- Third leg under a gripper's motor bridge, beside two round pillars; it also holds both end-of-stroke switches.
- Stands on a base plate; the bridge lies 116 mm above. Both plates can be drilled to suit.
- A crosshead travels past. It meets its buffers with its lower face 20 mm and its upper face 100 mm above the base. Each switch must trip 1.5 mm earlier.
- Switches: M8 x 1 barrels, 60 mm long, pointing level at the crosshead, one above the other.
- Load: when the drive runs into the upper buffers at 9.9 kN, this leg is pulled with 4.7 kN.
- Grease nearby, otherwise dry.
- Quantity: 120 a year.

One leg does two jobs here, so the switches are placed by the same piece that sets the bridge's height and need no bracket.

I mill it from 6061-T6 flat bar, 36 x 15 mm and 116 mm long. Two M8 x 1 holes pass through the 15 mm thickness at 21.5 and 98.5 mm, each 1.5 mm inside the crosshead's end position. A barrel can be screwed in or out to set its gap.

The pull decides little: beside the upper switch hole, where the tap drillings of two M6 threads also cut the section, (36 - 8) x 15 - 2 x 20 = 380 mm² remain, so 4.7 kN gives 12 MPa. Each end has two M6 threads, 14 mm deep and 24 mm apart, which take 2.4 kN each and keep the post from twisting. Their drill points end about 17 mm in, and the threads stand 5 mm to the side of the switch holes, so the two never meet. The threads are made in a jig.

CAD program (CadQuery, mm):

```python
"""Sensor post. The bridge's third leg, with the two limit switches."""

import cadquery as cq

PITCH = {3: 0.5, 4: 0.7, 5: 0.8, 6: 1, 8: 1.25}
CORE = {3: 2.5, 4: 3.3, 5: 4.2, 6: 5, 8: 6.8}  # tap drills
TOP = 795.5  # a level above the bridge; other heights hang from it
DECK_Z = TOP - 174
BRIDGE_Z = TOP - 58
PILLAR_H = BRIDGE_Z - DECK_Z
SENSOR_POST, SENSOR_POST_SCREW = (36, 15), 12
SENSOR_D = 8
OVERRUN = 1.5
BUFFER_H = 20
BUFFER_SINK = (30, 4)
BUFFER_FACES = (DECK_Z + BUFFER_H, BRIDGE_Z + BUFFER_SINK[1] - BUFFER_H)
SENSOR_ZS = (BUFFER_FACES[0] + OVERRUN, BUFFER_FACES[1] - OVERRUN)
SENSOR_POST_SCREWS = [(s * SENSOR_POST_SCREW, 0) for s in (1, -1)]


def tapped(body, face, points, m, depth):
    """A blind thread, drilled three pitches deeper."""
    for d, deep in ((m, depth), (CORE[m], depth + 3 * PITCH[m])):
        body = body.faces(face).workplane(origin=(0, 0, 0)).pushPoints(points).hole(d, deep)
    return body


post = (
    cq.Workplane("XY")
    .box(*SENSOR_POST, PILLAR_H, centered=(True, True, False))
    .faces(">Y")
    .workplane(origin=(0, 0, 0))
    .pushPoints([(0, z - DECK_Z) for z in SENSOR_ZS])
    .hole(SENSOR_D)
)
for end in (">Z", "<Z"):
    post = tapped(post, end, SENSOR_POST_SCREWS, 6, 14)

result = post
```
